Four of these join a spray drone's landing legs to the underside of its hub, so we need 400 a year.

The datum is the leg's axis, midway along the bracket. The leg's top end is a level aluminium tube, 15.875 mm in diameter, with its axis 20 mm below the flat hub. It has one upright 4.5 mm cross hole at the datum. Two M4 studs come down out of the hub, 18 mm either side of the datum along the tube, and stand out 5.5 mm. They are the ends of the hub's hexagon spacers, which are screwed down into the bracket from above while the hub is still open.

The leg must push in by hand at assembly, then sit without play, and come out again if it is bent. Once the hub is closed, only the underside can be reached with a tool.

In a hard landing the leg brings about 650 N upward and 35 N m of bending in its own upright plane. The tank slides past, so stay within 12 mm of the axis sideways. Wet, with fertiliser.

The leg has to slide in freely and then be gripped, so the bracket is a slit block with a 16 mm bore. A 1.5 mm slit opens one side. An M4 screw from below passes the lower half and the leg's own hole, and threads into the metal above. It draws the slit shut and also keeps the leg from pulling out.

I mill it from 6061-T6 and anodise it. At 400 a year that needs no special tooling.

The length is 52 mm. The leg presses hardest near the bracket's ends, so the two forces act about 35 mm apart, and 35 N m becomes a couple of about 1 kN. There are 12 mm of metal between bore and hub, enough thread for the two studs.

The width is 22 mm, within the room beside the tank, and leaves 3 mm walls. The lower corners are rounded to 6 mm, away from the tank's path. The lip under the tube is also only 3 mm thick; it is the place to watch in a drop test.

CAD program (build123d, mm):

```python
"""Leg bracket."""

from build123d import *

CLEAR = {3: 3.4, 4: 4.5, 5: 5.5}  # clearance holes
LOWER_Z = 665
SPACER_X = (48, 84)
TUBE_SOCKET = 16
LEG_TOP_Z = 645
LEG_BRACKET_X, LEG_BRACKET_L, LEG_BRACKET_W, LEG_BRACKET_CORNER = sum(SPACER_X) / 2, 52, 22, 6
LEG_SLIT = 1.5  # the cross bolt draws the bracket shut on the leg
UP = (Align.CENTER, Align.CENTER, Align.MIN)
DOWN = (Align.CENTER, Align.CENTER, Align.MAX)
LEG_BRACKET_H = LOWER_Z - LEG_TOP_Z
LEG_BRACKET_HOLES = [x - LEG_BRACKET_X for x in (SPACER_X[0], LEG_BRACKET_X, SPACER_X[1])]

with BuildPart() as bracket:
    with BuildSketch(Plane.YZ) as section:
        with Locations((0, LEG_BRACKET_H)):
            Rectangle(LEG_BRACKET_W, LEG_BRACKET_H + LEG_BRACKET_W / 2, align=(Align.CENTER, Align.MAX))
        fillet(section.vertices().group_by(Axis.Y)[0], LEG_BRACKET_CORNER)
        Circle(TUBE_SOCKET / 2, mode=Mode.SUBTRACT)
        Rectangle(LEG_BRACKET_W, LEG_SLIT, align=(Align.MIN, Align.CENTER), mode=Mode.SUBTRACT)
    extrude(amount=LEG_BRACKET_L / 2, both=True)
    with Locations(*[(x, 0) for x in LEG_BRACKET_HOLES]):  # two hub spacers, and the leg's cross bolt between them
        Cylinder(4 / 2, LEG_BRACKET_H, align=UP, mode=Mode.SUBTRACT)
    Cylinder(CLEAR[4] / 2, LEG_BRACKET_W, align=DOWN, mode=Mode.SUBTRACT)

result = bracket.part
```
